Takes the cable's pull into the frame of an SC plug and backs up the ferrule spring.
- z in mm from the plug's nose.
- Frame: bore 4.95 at z 11.0, opening to 5.10 at its end, z 19.5. Two windows 3.2 wide, z 15.8 to 17.4. Two slits 2.6 wide, a quarter turn from the windows, from z 11.0 to the end; 5.35 across there.
- Ferrule hub: flange rear at z 9.2, 4.6 across corners; stop it after 2.0.
- Spring: 3.5 outside, 8.6 long at rest, from the hub's flange.
- Tube inside: 1.5 diameter, slides back as far as z 27.0.
- Boot: lip of 3.6 bore at z 21.5 to 22.2, to be held; room behind it 4.4 across.
- Yarn, 0.1 thick, clamped by a sleeve of 3.4 bore from z 23.2; jacket starts at z 28.2.
- A sliding grip leaves 5.55 across.
- Pull 70 N plus 9 N of spring; the crimp squeezes the tail.
- 500,000 a year.

Nothing here has to flex, and the tail has to resist a crimp, so the whole part can be one metal piece. At this volume zinc die-casting on one core slide makes it in a single shot; nickel plating follows.

The tube's front face at z 11.2 stops the hub. Its pocket narrows to 3.6 at z 17.8, where the spring seats, and a passage of 1.9 tapering to 1.74 clears the inner tube.

Two barbs, 3.0 wide and about 0.4 deep in the windows, carry the load. They press on the frame at 79 / (2 x 3.0 x 0.44) = 30 MPa. Keys 2.5 wide lie in the slits. A 5.5 collar from z 19.7 leaves 0.2 of overtravel behind the frame and fits inside the grip.

Behind a 3.6 neck, a 4.3 rib at z 22.2 holds the boot's lip. The 3.2 post has a groove 2.7 in diameter for the crimp and three V-cuts 0.15 deep that bite the yarn. The wall at the groove is still about 0.46.

The part in CadQuery (millimetres):

```python
"""SC rear body."""

from math import radians, tan
import cadquery as cq

DRAFT = 0.5
SLOPE = tan(radians(DRAFT))
PLAY, FIT, END_PLAY = 0.1, 0.2, 0.2  # beside a tab; in a sliding fit; past the click of a snap
NECK_D, RIB_D, POST_D, PASSAGE_D = 3.6, 4.3, 3.2, 1.8
RIB_START, RIB_LAND, POST_START, POST_END = 1.2, 0.3, 2.2, 6.2
WAIST_D, WAIST_START, WAIST_W = 2.7, 3.6, 1.5  # the groove that the yarn is crimped into
EDGE = 0.15
SC_BOOT_START = 21
FRAME_W = 5.35
FRAME_H = 6.6
FRAME_L = 19.5
SC_STROKE = 2.0
SC_FLANGE_END = 9.2
SC_SPRING = {"wire": 0.5, "outer": 3.5, "active_coils": 9, "free_length": 12.2, "fitted_length": 8.6}  # 9.2 N mated
SC_TUBE_D, SC_POCKET_D, SC_COLLAR_D, SC_SLIT_W, SERRATIONS = 4.9, 3.6, 5.5, 2.6, (2.8, 3.2, 5.5)
BARB_D = 5.9
BARB_START = 16
BARB_END = 17.4
BARB_WINDOW_W = 3.2
SC_STOP = SC_FLANGE_END + SC_STROKE
SC_POCKET_END = SC_FLANGE_END + SC_SPRING["fitted_length"]


def section(steps):
    """Half section of a round piece, from (diameter, z) pairs."""
    return cq.Workplane("XZ").polyline([(d / 2, z) for d, z in steps]).close()


def round_solid(steps):
    """A solid of revolution under (diameter, z) pairs."""
    return section([(0, steps[0][1]), *steps, (0, steps[-1][1])]).revolve(360, (0, 0, 0), (0, 1, 0))


def crimp_post(lip):
    """Neck and rib for the boot's lip, then the post with its groove."""
    steps = [(NECK_D, RIB_START), (RIB_D, RIB_START), (RIB_D, RIB_START + RIB_LAND), (POST_D, POST_START),
             (POST_D, WAIST_START), (WAIST_D, WAIST_START), (WAIST_D, WAIST_START + WAIST_W), (POST_D, WAIST_START + WAIST_W),
             (POST_D, POST_END - EDGE), (POST_D - 2 * EDGE, POST_END)]
    return [(d, lip + z) for d, z in steps]


def slit(width, start, end, length, radius=0.3):
    """A drafted slit's solid, centred along x."""
    mouth = width / 2 + SLOPE * abs(end - start)
    return (
        cq.Workplane("YZ", origin=(-length / 2, 0, 0))
        .polyline([(-width / 2, start), (width / 2, start), (mouth, end), (-mouth, end)])
        .close()
        .extrude(length)
        .faces("<Z")
        .edges("|X")
        .fillet(radius)
    )


def sc_rear_body_core():
    """The spring's pocket and the passage behind it."""
    end = SC_BOOT_START + POST_END
    return round_solid([(SC_POCKET_D + 2 * SLOPE * (SC_POCKET_END - SC_STOP), SC_STOP), (SC_POCKET_D, SC_POCKET_END),
                        (PASSAGE_D + PLAY, SC_POCKET_END), (PASSAGE_D + PLAY - 2 * SLOPE * (end - SC_POCKET_END), end)])


collar = FRAME_L + END_PLAY
body = round_solid([(SC_TUBE_D - FIT, SC_STOP), (SC_TUBE_D, SC_STOP + 0.3), (SC_TUBE_D + 2 * SLOPE * (collar - SC_STOP), collar),
                    (SC_COLLAR_D, collar), (SC_COLLAR_D, SC_BOOT_START), (NECK_D, SC_BOOT_START), *crimp_post(SC_BOOT_START)])

# the two barbs
barbs = round_solid([(SC_TUBE_D, BARB_START), (BARB_D, BARB_END - 0.3), (BARB_D, BARB_END)]).intersect(
    cq.Workplane("XY").box(BARB_WINDOW_W - 2 * PLAY, FRAME_H, 2 * FRAME_L)
)
body = body.union(barbs)

# keys that lie in the frame's slits
body = body.union(slit(SC_SLIT_W - PLAY, SC_STOP + 0.3, collar, FRAME_W - 2 * PLAY))

for z in (SC_BOOT_START + place for place in SERRATIONS):  # they bite the yarn
    groove = section([(POST_D, z - EDGE), (POST_D - 2 * EDGE, z), (POST_D, z + EDGE)])
    body = body.cut(groove.revolve(360, (0, 0, 0), (0, 1, 0)))

result = body.cut(sc_rear_body_core())
```
